Rear bearing, brake and encoder of a 60 mm square servo motor all hang on this housing and must share one axis. Depths run back from its front joint, where it enters a 55 bore with a 56.4 x 1.4 recess for a 55 x 1 O-ring. The 30 x 9 bearing starts at 26, slides, and has a 1.5 high, 58 N wave washer behind it; it carries 43 N. The 52 mm brake has a 29.8 x 1.5 pilot and, on top, a flat 24.8 from the axis; it seats at 24 on three M3 x 12 screws (44 circle; 30, 150, 270°) and passes 1.8 N m. At 39.5 come the encoder (18.07 pilot, M3 screws at ±20 across) and its cover (54 bore, 52 x 1 O-ring, M3 screws at (-16.5, 26.5) and quarter turns). M3 x 50 screws pass at (16.5, 26.5) and quarter turns. The motor's M5 mounting bolts, on a 70 circle at 45°, go in along the corners. On top, a cable outlet has M3 screws at depths 8.5 and 23.5, 3 and -12 across, and an 8 mm way in at 18, -2.5; its screws stand outside its gasket and reach 4.5 into the casting. IP65, 100 °C, 10,000 a year.

A wall across the bore, screw wells and webs call for a casting: A380, die cast with 0.6° of outside draft, then turned from both sides, drilled, tapped and painted.

Alignment decides the machining. The 30 mm bearing seat and the 18 mm encoder hole are bored together, so the encoder follows the bearing. The brake's recess is 52.6, which only gives it room; its pilot can centre in the bearing seat.

The bearing sits in a boss 36 across, so its wall is 3. Three webs about 10 wide rise to the brake's seat at 24. Cored wells, 5.8 at the bottom, sink the screw heads from behind and leave 4 under them. The rear wall is 3 thick, with webs 3 high behind the encoder's threads.

Spigots of 54.96 and 53.96 enter the neighbours. The rear one has a 52.6 groove, so its O-ring is squeezed from 1 to 0.7.

The cable outlet's threads run through into the brake's room, so their screws need thread sealant to keep IP65. The front screw ends 0.7 inside the 3.8 wall, 0.6 above the brake's flat; a longer one would hit the brake.

CAD program (build123d, mm):

```python
"""Brake housing. z = 0 is its front joint and z points to the front, so a depth is a negative z; x is across and y is up.

The X_ values and BRAKE_OUTLET_AT are places along the motor from its mounting face, where the front joint is at -97.
"""

from math import cos, radians, sin, tan
from build123d import *

FRAME = 60
AXIS_HEIGHT = FRAME / 2
FLANGE_T = 7
HOUSING_L = 90
BRAKE_HOUSING_L = 39.5
X_HOUSING = -FLANGE_T
X_BRAKE_HOUSING = X_HOUSING - HOUSING_L
X_COVER = X_BRAKE_HOUSING - BRAKE_HOUSING_L
ARM_W, LOBE_R, HOLLOW_R = 40, 3.5, 5  # the section is a cross; its hollows clear M5 mounting bolts
SCREW_U, SCREW_V = ARM_W / 2 - LOBE_R, FRAME / 2 - LOBE_R
QUARTERS = (0, 90, 180, 270)
SHELL_DRAFT, NOTCH_DRAFT, LEAD_IN, CORE_FILLET, SEAM = 0.6, 2, 0.4, 0.6, 0.3
M3 = 3
M3_CLEAR = 3.4
M3_CORE = 2.5
SPIGOT_L = 3.5
SPIGOT_PLAY = 0.04
RING_SEAT_L = 1.4
STATOR_SEAT_D = 55
BRAKE_ROOM_D, BRAKE_ROOM_DRAFT, REAR_WALL_T, REAR_HOLE_D = 52, 1.2, 3, 18
REAR_BEARING = (10, 30, 9)  # 6200
WAVE_H = 1.5
X_REAR_WALL = X_COVER + REAR_WALL_T
X_REAR_BEARING = X_REAR_WALL + WAVE_H + REAR_BEARING[2]
REAR_BOSS_D, BRAKE_SEAT_D = 36, 52.6
BRAKE_WEB_W, ENCODER_WEB_W, ENCODER_WEB_H, BRAKE_SEAT_T, WELL_D = 10, 7, 3, 4, 5.8
COVER_SEAT_D, COVER_SPIGOT_L, ENCODER_SEAT_D, RING_GROOVE_D, RING_LAND = 54, 4, 50, 52.6, 1.2  # groove of an O-ring 52 x 1
COVER_THREAD_L, COVER_DRILL_L = 7, 10
BRAKE_PILOT_L = 1.5
X_BRAKE = X_REAR_BEARING + BRAKE_PILOT_L + 0.5
BRAKE_PCD, BRAKE_SCREW_ANGLES = 44, (30, 150, 270)
ENCODER_PCD = 40
LEAD_HOLE_D = 8
SIGNAL_SCREW = 7.5
SIGNAL_HOLE = (-2, 2)  # the way in, from the outlet's middle
BRAKE_OUTLET_AT = (-113, -4.5)
TOP = (Align.CENTER, Align.CENTER, Align.MAX)


def polar(r, angle):
    return r * cos(radians(angle)), r * sin(radians(angle))


def turned(x, y, angle):
    c, s = polar(1, angle)
    return x * c - y * s, x * s + y * c


def slope(length, angle):
    return length * tan(radians(angle))


TIE_SCREWS = [turned(SCREW_U, SCREW_V, a) for a in QUARTERS]
COVER_SCREWS = [turned(-SCREW_U, SCREW_V, a) for a in QUARTERS]
BRAKE_SCREWS = [polar(BRAKE_PCD / 2, a) for a in BRAKE_SCREW_ANGLES]
ENCODER_SCREWS = [(ENCODER_PCD / 2, 0), (-ENCODER_PCD / 2, 0)]
SIGNAL_SCREWS = [(SIGNAL_SCREW, SIGNAL_SCREW), (-SIGNAL_SCREW, -SIGNAL_SCREW)]


def station(x):
    """The place of a piece that lies round the shaft, with its z = 0 at x."""
    return Location(Plane((x, 0, AXIS_HEIGHT), x_dir=(0, 1, 0), z_dir=(1, 0, 0)))


def on_drafted_top(x, y):
    """A seat on top of the housing, which falls away by its draft; x and y are the motor's."""
    return Location((x, y, FRAME - slope(X_BRAKE_HOUSING - x, SHELL_DRAFT)), (0, -SHELL_DRAFT, 0))


BRAKE_SEAT = on_drafted_top(*BRAKE_OUTLET_AT)
FLIP = Rot(0, 180, 0)


def outline(points, plane=Plane.XY):
    """A face through points (u, v) or (u, v, corner radius)."""
    with BuildSketch(plane) as sketch:
        with BuildLine():
            Polyline([p[:2] for p in points], close=True)
        make_face()
        for u, v, r in (p for p in points if len(p) == 3):
            fillet(sketch.vertices().sort_by_distance((u, v, 0))[0], r)
    return sketch.sketch


def half_section(points):
    """The (r, z) section of a turned shape."""
    return outline(points, Plane.XZ)


def frame_section():
    quarter = [(FRAME / 2, ARM_W / 2, LOBE_R), (ARM_W / 2, ARM_W / 2, HOLLOW_R), (ARM_W / 2, FRAME / 2, LOBE_R)]
    return outline([(*turned(x, y, a), r) for a in QUARTERS for x, y, r in quarter])


def sharp_edges(part, above=-999, below=999):
    """The edges where faces meet at an angle, and which reach above and below these heights."""
    normals = {}
    for face in part.faces():
        for edge in face.edges():
            normals.setdefault(edge, []).append(face.normal_at(edge @ 0.5))
    return [edge for edge, n in normals.items() if n[0].dot(n[-1]) < 0.9 and edge.bounding_box().max.Z > above and edge.bounding_box().min.Z < below]


def drilled(d, depth, core=None, drill_depth=None, angle=140):
    """A hole from z = 0 downward. A blind thread runs out in its core drill's point."""
    with BuildPart() as hole:
        if core:
            points = [(core / 2, -depth), (core / 2, -drill_depth), (0, -drill_depth - slope(core / 2, 90 - angle / 2))]
        else:
            points = [(0, -depth)]
        revolve(half_section([(0, 1), (d / 2, 1), (d / 2, -depth), *points]), Axis.Z)
    return hole.part


def brake_room_r(z):
    return BRAKE_ROOM_D / 2 - slope(SPIGOT_L - z, BRAKE_ROOM_DRAFT)


def brake_room(front, seat):
    """The cored room of the brake housing, less the bearing boss and the webs that stand up to z = seat."""
    floor, brake_seat = X_REAR_WALL - X_BRAKE_HOUSING, X_BRAKE - X_BRAKE_HOUSING
    boss = lambda z: REAR_BOSS_D / 2 + slope(brake_seat - z, 2)
    with BuildPart() as room:
        revolve(half_section([(0, front), (brake_room_r(front), front), (brake_room_r(floor), floor, 1.2), (boss(floor), floor, 1.2), (boss(seat), seat), (0, seat)]), Axis.Z)
        with BuildSketch(Plane.XY.offset(floor)):
            with PolarLocations(BRAKE_PCD / 2, 3, BRAKE_SCREW_ANGLES[0]):
                Rectangle(14, BRAKE_WEB_W + 1)
        extrude(amount=seat - floor, taper=2, mode=Mode.SUBTRACT)
        with BuildSketch(Plane.XY.offset(floor)):
            with Locations(*[(x, -ENCODER_WEB_W / 2) for x, _ in ENCODER_SCREWS]):
                Rectangle(20, 2 * ENCODER_WEB_W, align=(Align.CENTER, Align.MIN))  # each runs into the web beside it
        extrude(amount=ENCODER_WEB_H, taper=2, mode=Mode.SUBTRACT)
        fillet(sharp_edges(room.part, below=seat - 0.1), CORE_FILLET)
    return room.part


def brake_screw_wells(back):
    """Cored wells for the heads of the brake's screws."""
    floor = X_BRAKE - X_BRAKE_HOUSING - BRAKE_SEAT_T
    with BuildPart() as wells:
        with Locations(*[(x, y, floor) for x, y in BRAKE_SCREWS]):
            Cone(WELL_D / 2 + slope(floor - back, NOTCH_DRAFT), WELL_D / 2, floor - back, align=TOP)
    return wells.part


def outlet_holes(seat, x):
    """Two threads and the lead's way under a signal outlet, for the casting that stands at x."""
    place = station(x).inverse() * seat
    with BuildPart() as holes:
        with Locations(*[place * Pos(*p) for p in SIGNAL_SCREWS]):
            add(drilled(M3, 9))
        with Locations(place * Pos(*SIGNAL_HOLE)):
            add(drilled(LEAD_HOLE_D, 8))
    return holes.part


spigot, rear_spigot, back, c = (STATOR_SEAT_D - SPIGOT_PLAY) / 2, (COVER_SEAT_D - SPIGOT_PLAY) / 2, -BRAKE_HOUSING_L, LEAD_IN
seat, floor, bearing, end = X_BRAKE - X_BRAKE_HOUSING, X_REAR_WALL - X_BRAKE_HOUSING, REAR_BEARING[1] / 2, back - COVER_SPIGOT_L
with BuildPart() as housing:
    extrude(frame_section(), BRAKE_HOUSING_L, dir=(0, 0, -1), taper=SHELL_DRAFT)
    chamfer(housing.faces().sort_by(Axis.Z)[0].edges(), SEAM)
    revolve(half_section([(0, 0), (spigot, 0), (spigot, SPIGOT_L - c), (spigot - c, SPIGOT_L), (0, SPIGOT_L)]), Axis.Z)
    # The cover's spigot, with its O-ring groove
    revolve(half_section([(ENCODER_SEAT_D / 2, back), (rear_spigot, back), (rear_spigot, back - RING_LAND), (RING_GROOVE_D / 2, back - RING_LAND),
                          (RING_GROOVE_D / 2, back - RING_LAND - RING_SEAT_L), (rear_spigot, back - RING_LAND - RING_SEAT_L), (rear_spigot, end + c),
                          (rear_spigot - c, end), (ENCODER_SEAT_D / 2, end)]), Axis.Z)
    add(brake_room(SPIGOT_L + 1, seat), mode=Mode.SUBTRACT)
    # Brake seat, bearing seat and the hole that centres the encoder
    revolve(half_section([(0, SPIGOT_L), (BRAKE_SEAT_D / 2 + c, SPIGOT_L), (BRAKE_SEAT_D / 2, SPIGOT_L - c), (BRAKE_SEAT_D / 2, seat), (bearing + c, seat), (bearing, seat - c),
                          (bearing, floor), (REAR_HOLE_D / 2, floor), (REAR_HOLE_D / 2, back + c), (REAR_HOLE_D / 2 + c, back), (0, back)]), Axis.Z, mode=Mode.SUBTRACT)
    add(brake_screw_wells(end - 0.1), mode=Mode.SUBTRACT)
    with Locations(*TIE_SCREWS, *BRAKE_SCREWS):
        Hole(M3_CLEAR / 2)
    with Locations(*[Pos(x, y, back) * FLIP for x, y in COVER_SCREWS]):
        add(drilled(M3, COVER_THREAD_L, M3_CORE, COVER_DRILL_L), mode=Mode.SUBTRACT)
    with Locations(*[Pos(x, y, back) * FLIP for x, y in ENCODER_SCREWS]):
        add(drilled(M3, REAR_WALL_T + ENCODER_WEB_H + 1), mode=Mode.SUBTRACT)
    add(outlet_holes(BRAKE_SEAT, X_BRAKE_HOUSING), mode=Mode.SUBTRACT)

result = housing.part
```
